A piezo actuator inside a tube pushes upward against this part and so lifts the tube, which opens a gas valve. Turning the part sets where opening begins; the full stroke is only 0.04 mm.

Measured up from the tube's end:
- tube thread M13 × 0.5, 12 mm long;
- a thrust bearing, 10 mm outside and 5 inside, has its upper face at 2.65;
- a plastic wire sleeve, 4.8 mm across, comes up through the bearing to 5.2;
- wires cross overhead at 7.7;
- a locking nut, 16 mm across flats, jams against this part from below.

Upward force: up to 290 N. It is set with a spanner while the valve runs. Need: 1,500 a year, dry side, 5 to 50 °C.

On a 0.5 mm pitch the 0.04 mm stroke is 29 degrees, fine enough to set by spanner.

The nut is a cup, 10 mm long and 8 mm deep, so its 2 mm floor rests on the bearing. The load tries to shear that floor out at the 13 mm bore: 290 / (π × 13 × 2) is under 4 MPa. A 5 mm hole lets the wire sleeve through. The top ends 4.7 mm above the tube, 3 mm under the wires.

A blind thread needs room for the tool, so a relief 13.2 mm across and 1.6 mm wide lies behind it. The tube still engages over about 5 mm, some 10 pitches.

It is turned from sawn 303 hexagon bar, 16 mm across flats to share a spanner with the locking nut.

The part in CadQuery (millimetres):

```python
"""Cap nut, upright: z = 0 is its open lower end, and the tube's end comes at z = 5.35."""

from math import cos, radians, tan
import cadquery as cq

EDGE = 0.2
TUBE_THREAD = 13
LEAD_HOLE = 5
NUT_AF = 16
CAP_L = 10
CAP_DEEP = 8
CAP_RELIEF = (13.2, 1.6)


def rod(d, z0, z1):
    return cq.Workplane("XY", origin=(0, 0, z0)).circle(d / 2).extrude(z1 - z0)


def nut_chamfer(across):
    """Diameter and depth at both ends of the 30 degree chamfer on a hexagon's corners."""
    return [(across - 2 * EDGE + 2 * run, run * tan(radians(30))) for run in (0, 1.6)]


def nut_blank(across, length):
    corner = [(d / 2, z) for d, z in nut_chamfer(across)]
    hexagon = cq.Workplane("XY").polygon(6, across / cos(radians(30))).extrude(length)
    turned = (
        cq.Workplane("XZ")
        .polyline([(0, 0), *corner, *[(r, length - z) for r, z in corner[::-1]], (0, length)])
        .close()
        .revolve(360, (0, 0, 0), (0, 1, 0))
    )
    return hexagon.intersect(turned)


result = (
    nut_blank(NUT_AF, CAP_L)
    .cut(rod(LEAD_HOLE, 0, CAP_L))
    .cut(rod(TUBE_THREAD, 0, CAP_DEEP))
    .cut(rod(CAP_RELIEF[0], CAP_DEEP - CAP_RELIEF[1], CAP_DEEP))
)
```
